- Supports the shaft of a small bevel gear inside a robot's wrist, in line with the tool flange. Distances are along that axis, from the point where the two gear axes cross.
- Wrist housing: 35 mm bore up to 45, then a 73 mm mouth with eight M3 threads on 64 mm in its floor.
- A reducer's flange lies in the same mouth, with its rear face at 49. Its eight screws share those threads.
- Shaft: two ball bearings 12 × 24 × 6, at 22 to 28 and 34 to 40, with a 6 mm spacer between the inner rings. An 18 mm locknut follows, up to 45.2.
- Tooth force about 40 N at 4,300 rpm.
- It sits at the end of the arm, where weight costs payload. 400 needed yearly.

The gear runs true only if both bearings share one axis with the wrist's bore. A separate turned sleeve gives that, and lets bearings, spacer, shaft and nut be assembled at the bench before they go in. 7075 aluminium keeps it light, and 40 N of tooth force asks for nothing stronger.

The outside is a close fit in the 35 mm bore, 0.03 mm under size, which leaves a 5.5 mm wall round the bearings. Between their seats stands a land 6 mm long and 21 mm across. It is as long as the spacer, so tightening the locknut clamps the inner rings without loading the balls. The outer seat stays 24 mm wide to the end, which clears the nut.

A 4 mm flange fills the space from 45 to 49 exactly. The reducer's own eight screws pass through it, so the cartridge needs none of its own.

The part in CadQuery (millimetres):

```python
"""Mitre cartridge."""

import cadquery as cq

LEAD = 0.5  # lead-in chamfer
PLAY = 0.015  # off the radius of a spigot
CLEAR = {3: 3.4, 4: 4.5, 5: 5.5, 6: 6.6, 8: 9, 10: 11}

FLANGE_WAVE = {"flange_r": 36.5, "flange": (27, 34), "case_pcd": 64, "case_screw": 3}
FLANGE_OUTPUT = 83
CARTRIDGE_R, CARTRIDGE_START, CARTRIDGE_SEAT, MOUTH_R = 17.5, 22, 45, FLANGE_WAVE["flange_r"]  # the mouth is the reducer's pilot
MITRE_BEARING = (12, 24, 6)
MITRE_SPAN = 18


def bearing_bores(start, span, end):
    """Seats for two mitre bearings with a land between them, from the far end back."""
    r, width = MITRE_BEARING[1] / 2, MITRE_BEARING[2]
    return [
        (r + LEAD, end),
        (r, end - LEAD),
        (r, start + span - width),
        (r - 1.5, start + span - width),
        (r - 1.5, start + width),
        (r, start + width),
        (r, start + 0.3),
        (r + 0.3, start),
    ]


CARTRIDGE_END = FLANGE_OUTPUT - FLANGE_WAVE["flange"][1]
SPIGOT = [(CARTRIDGE_R - 0.8, CARTRIDGE_START), (CARTRIDGE_R - PLAY, CARTRIDGE_START + 0.8)]
CARTRIDGE_OUTSIDE = [
    *SPIGOT,
    (CARTRIDGE_R - PLAY, CARTRIDGE_SEAT),
    (MOUTH_R - 1, CARTRIDGE_SEAT),
    (MOUTH_R - LEAD, CARTRIDGE_SEAT + LEAD),
    (MOUTH_R - LEAD, CARTRIDGE_END),
]

cartridge = (
    cq.Workplane("XZ")
    .polyline(CARTRIDGE_OUTSIDE + bearing_bores(CARTRIDGE_START, MITRE_SPAN, CARTRIDGE_END))
    .close()
    .revolve(360, (0, 0), (0, 1))
)

# screws
cartridge = (
    cartridge.faces(">Z")
    .workplane(origin=(0, 0, 0))
    .polarArray(FLANGE_WAVE["case_pcd"] / 2, 22.5, 360, 8)
    .hole(CLEAR[FLANGE_WAVE["case_screw"]], CARTRIDGE_END - CARTRIDGE_SEAT)
)

result = cartridge
```
